In a wheel motor whose outside turns, something must hold the stator on the standing axle. Stations are outward along the axle, in mm. Angles run anticlockwise, seen from the outer end.

- Stator: bore 122, from station 16 to 42, to be bonded on and located endwise. Its coils begin at radius 66.
- Axle: a seat of 20.05 diameter from station 28, where a 25 mm collar stops the part. A 6 mm key lies at 90 degrees, from 29 to 39, and stands 2.5 proud.
- One cable leaves the coils on the outer side, at 0 degrees, another the sensor boards on the inner side, at 180. Both enter a slot in that collar, between stations 12.5 and 26.5.
- A turning boss, 50 across, reaches in to station 11.
- Sensor boards lie against the inner face at station 9.6, held by M3 screws at radius 59, at 111, 129, 160 and 200 degrees.
- Torque: 24 N m at peak, either way. Low weight is wanted.
- 80 are needed a year.

The cables and the turning boss need the inner side open, so the part becomes a cup with its web at the outer end. The web is 4 mm thick, from station 28 to 32, just past the cable slot. A rim about 5 mm thick runs back from it to the sensor boards.

I turn it from 6061 bar. Stator seat and axle bore are cut in one chucking, so that the air gap stays even. The seat is 121.94 mm, which leaves 0.06 mm for adhesive, and a 126 mm flange gives the stator its shoulder at station 16. The flange also has the metal for four M3 threads, and stays 3 mm inside the coils.

The 20 mm bore is pressed on the 20.05 mm seat; a broached keyway backs up the press. Six 30 mm holes lighten the web, and one passes the coils' cable. The 7 mm bridges between them carry 24 N m at 37 mm radius with about 4 MPa of shear.

The model, in FreeCAD:

```python
"""Stator carrier."""

import math
import FreeCAD as App
import Part
from FreeCAD import Vector

AXLE_D = 20
COLLAR_TO = 28
KEY_W = 6
KEYWAY_DEPTH = 2.8
STATOR_BORE = 122
STACK_FROM = 16
GLUE_PLAY = 0.06
CARRIER_FROM, CARRIER_WEB_TO, CARRIER_TO = 9.6, 32, 40
CARRIER_BORE, CARRIER_FLANGE_D, CARRIER_HUB_D = 112, 126, 32
LIGHTENING_D, LIGHTENING_R, LIGHTENING_ANGLES = 30, 37, range(0, 360, 60)
SENSOR_SCREW_R, SENSOR_TAP = 59, 5.5
HALL_ANGLE = 180
HALL_SCREWS = (-20, 20)
HEAD_ANGLE = 120
HEAD_SCREWS = (-9, 9)
STATOR_SEAT_R = (STATOR_BORE - GLUE_PLAY) / 2
CARRIER_OUTSIDE = [
    (CARRIER_FLANGE_D / 2, CARRIER_FROM), (CARRIER_FLANGE_D / 2, STACK_FROM), (STATOR_SEAT_R, STACK_FROM), (STATOR_SEAT_R, CARRIER_WEB_TO - 1), (STATOR_BORE / 2 - 0.5, CARRIER_WEB_TO),
    (CARRIER_HUB_D / 2, CARRIER_WEB_TO), (CARRIER_HUB_D / 2, CARRIER_TO - 0.5), (CARRIER_HUB_D / 2 - 0.5, CARRIER_TO)]
CARRIER_INSIDE = [
    (CARRIER_BORE / 2, CARRIER_FROM), (CARRIER_BORE / 2, COLLAR_TO), (AXLE_D / 2 + 0.6, COLLAR_TO), (AXLE_D / 2, COLLAR_TO + 0.6), (AXLE_D / 2, CARRIER_TO)]


def polar(radius, angle):
    return radius * math.cos(math.radians(angle)), radius * math.sin(math.radians(angle))


SENSOR_SCREWS = [polar(SENSOR_SCREW_R, centre + a) for centre, angles in ((HALL_ANGLE, HALL_SCREWS), (HEAD_ANGLE, HEAD_SCREWS)) for a in angles]

points = [Vector(r, 0, z) for r, z in CARRIER_OUTSIDE + CARRIER_INSIDE[::-1]]
profile = Part.Face(Part.makePolygon(points + points[:1]))
carrier = profile.revolve(Vector(0, 0, 0), Vector(0, 0, 1), 360)

cuts = []
for a in LIGHTENING_ANGLES:
    x, y = polar(LIGHTENING_R, a)
    cuts.append(Part.makeCylinder(LIGHTENING_D / 2, CARRIER_TO + 1, Vector(x, y, 0)))
cuts.append(Part.makeBox(KEY_W, AXLE_D / 2 + KEYWAY_DEPTH, CARRIER_TO, Vector(-KEY_W / 2, 0, COLLAR_TO)))
for x, y in SENSOR_SCREWS:
    cuts.append(Part.makeCylinder(3 / 2, SENSOR_TAP, Vector(x, y, CARRIER_FROM)))
    cuts.append(Part.makeCylinder(2.5 / 2, SENSOR_TAP + 1, Vector(x, y, CARRIER_FROM)))

for tool in cuts:
    carrier = carrier.cut(tool)

result = carrier.removeSplitter()
Part.show(result)
```
